The plumbing under a solvent bench is serviced from behind, through an opening in the base frame that this panel closes. It has to come off while the building's drain lines stay connected.

Heights are from the floor; x is from the bench's middle. Two 38 mm square frame rails, centred at 55 and 384 mm, present flat rear faces in one plane, with M5 threads at x = 0, ±300 and ±600 mm in each. The posts between them leave 1,317 mm clear. Side plates stand 1,393 mm apart and end 1.5 mm behind the rails' faces. The back wall above starts at 395 mm.

Two 19.05 mm pipes run out through the panel's plane: the waste outlet at x = −57 mm, height 145 mm, and the drip pan's outlet at x = 150 mm, height 84 mm. The cabinet is under slight suction, so small gaps only let room air in. We need 40 a year.

Connected pipes decide the shape. A round hole would trap the panel on them, so each pipe has a 26 mm wide notch that runs down to the lower edge. The panel is drawn back off the rails and lifted away. The notches leave 3.5 mm at each side of the pipe.

They divide the lower edge into three tongues, and each tongue has at least one screw, so none can flap.

The rest is a flat 1.5 mm sheet of 304, laser cut and passivated. It needs no bends, because ten screws hold it against the rails. It measures 1,383 × 369 mm, with 5 mm free at each side plate and 2 mm under the back wall, and its back comes flush with the side plates' edges. No gasket is fitted, as suction draws any leak inward.

The screw holes are 6.6 mm for M5, which gives 0.8 mm of play each way for threads set in a welded frame. The four outer corners are rounded to 5 mm for handling. So are the four where the notches meet the lower edge: left square, they would be sharp points in 1.5 mm sheet, where a hand guides the panel off the pipes.

The part in build123d (millimetres):

```python
"""Service panel."""

from math import radians, tan
from build123d import *

WIDTH = 1397
DEPTH = 965
SHEET = 1.5
PLATE = 2
CORNER_R = 5
SKIRT_Z = 24
TOE_Y = 105
INNER = WIDTH - 2 * PLATE
BACK_Y = DEPTH - SHEET
CLEAR = {4: 4.5, 5: 5.5, 6: 6.6, 12: 12.5, 16: 16.5, 22: 22.5, 63: 63.5}
TUBE = 38
FOOT_PLATE, FOOT_Z = (60, TUBE, 16), 20
RAIL_YS = (TOE_Y + SHEET + TUBE / 2, BACK_Y - TUBE / 2)
RAIL_ZS = (FOOT_Z + FOOT_PLATE[2] + TUBE / 2, 384)
SILL_Z = RAIL_ZS[0] + TUBE / 2
SERVICE_XS, SERVICE_TOP = (-600, -300, 0, 300, 600), RAIL_ZS[1] + 9
BATH_AT = (-345, 450)
SINK_AT = (385, 440)
DRAIN_XS = (BATH_AT[0], (BATH_AT[0] + SINK_AT[0]) / 2, SINK_AT[0])
PIPE_D = 19.05
VALVE_Z = 270
VALVE_SEAT = 25
TEE_SEAT = 22
SPOOL_L = 58
SWING = 77
OUTLET_FALL = 1.5
STAY = (70, 35, 275)
VALVE_Y = RAIL_YS[0] + TUBE / 2 + STAY[1] + PIPE_D / 2
OUTLET_X, HEADER_Z = DRAIN_XS[1] - SWING, VALVE_Z - VALVE_SEAT - SPOOL_L - TEE_SEAT
PAN_DRAIN = (150, 10)
PIPE_WAY = 26
UNDER = (Align.CENTER, Align.CENTER, Align.MAX)
BACK = Rot(-90, 0, 0)


def outlet_z(y):
    return HEADER_Z - (y - VALVE_Y) * tan(radians(OUTLET_FALL))


with BuildPart() as part:
    with Locations((0, 0, SERVICE_TOP)):
        Box(INNER - 10, SHEET, SERVICE_TOP - SKIRT_Z, align=UNDER)
    with Locations([Pos(x, 0, z) * BACK for x in SERVICE_XS for z in RAIL_ZS]):
        Hole(CLEAR[6] / 2)
    with BuildSketch(Plane.XZ):  # notches, so that it lifts off the connected drains
        for x, z in ((OUTLET_X, outlet_z(DEPTH)), (PAN_DRAIN[0], SILL_Z + PAN_DRAIN[1])):
            SlotCenterPoint((x, 0), (x, z), PIPE_WAY)
    extrude(amount=SHEET, both=True, mode=Mode.SUBTRACT)
    corners = part.edges().filter_by(Axis.Y).group_by(Axis.Z)
    fillet(corners[0] + corners[-1], CORNER_R)  # the notches' mouths too

result = part.part
```
